Liquid spilled on the deck of our sample chamber must not run out at the back, where the drives are. The chamber's rear wall has a slot 116 wide that reaches below deck level. Moving shutters behind the wall cover the slot only from 11 mm above the deck upward. Close what is left, and leave no trench behind the plate nests that a cloth can't reach.

- Deck: aluminium, 6 thick, 330 between the side walls. Its underside is reachable during assembly.
- The nests' guides end 25 in front of the rear wall.
- A guide block comes down to 20.3 above the deck, over the rearmost 8 mm.
- The rail that this block runs on ends 19 above the deck, over the rearmost 3 mm.

Splashes, 70% ethanol and UV are normal here; there is no load to speak of. Plan for 600 a year.

The height has a window: above 11 mm to overlap the shutters, below 19 mm to miss the rail. I take 18, which overlaps by 7 and clears the rail by 1 and the guide block by 2.3.

A thin upright strip would dam the slot but leave a trench between guides and wall. A solid bar 25 wide fills it and gives one flat surface to wipe. At 329 long it has 0.5 mm free at each end.

This is 25 x 20 flat bar of 6061, sawn to length, milled down to 18 on one face, then drilled and tapped in a jig. 18 is not a usual stock thickness, and 20 would hit the rail. 15 would fit without milling, but overlap the shutters by only 4; the milling buys 3 more against splashes. Three M4 threads, 8 deep, take screws from under the deck, so the top has no holes to collect liquid.

Nothing seals the joint beneath it. It holds back a splash until it is wiped, and is no tank wall.

The part in build123d (millimetres):

```python
"""Rear bar, where it stands in the product: the deck's top is z = 83, the rear wall's inner face y = 183, the chamber's middle x = 0."""

from build123d import *

NZ = (0, 0, -1)
CUT = Mode.SUBTRACT
DOWN = (Align.CENTER, Align.CENTER, Align.MAX)
PITCH = {2.5: 0.45, 3: 0.5, 4: 0.7}                     # metric coarse threads
PLATE = 6
CHAMBER_X = 165
DECK = 83
BACK_WALL = 183
BAR_W, BAR_H = 25, 18


def spots(points, way):
    """Places whose z axis points along way, as a screw's does toward its head."""
    return [Plane(point, z_dir=way).location for point in points]


def sunk(places, depth):
    return [place * Pos(0, 0, -depth) for place in places]


BAR_BOLTS = spots([(x, BACK_WALL - BAR_W / 2, DECK - PLATE) for x in (-135, 0, 135)], NZ)


def block(x0, x1, y0, y1, z0, z1, mode=Mode.ADD):
    with Locations((min(x0, x1), min(y0, y1), min(z0, z1))):
        Box(abs(x1 - x0), abs(y1 - y0), abs(z1 - z0), align=Align.MIN, mode=mode)


def drill(places, d, depth):
    with Locations(*places):
        Cylinder(d / 2, depth, align=DOWN, mode=CUT)


def tap(places, d, depth):
    """A blind thread, with its core hole three pitches deeper."""
    drill(places, d, depth)
    drill(places, d - PITCH[d], depth + 3 * PITCH[d])


with BuildPart() as bar:
    block(-CHAMBER_X + 0.5, CHAMBER_X - 0.5, BACK_WALL - BAR_W, BACK_WALL, DECK, DECK + BAR_H)
    tap(sunk(BAR_BOLTS, PLATE), 4, 8)

result = bar.part
```
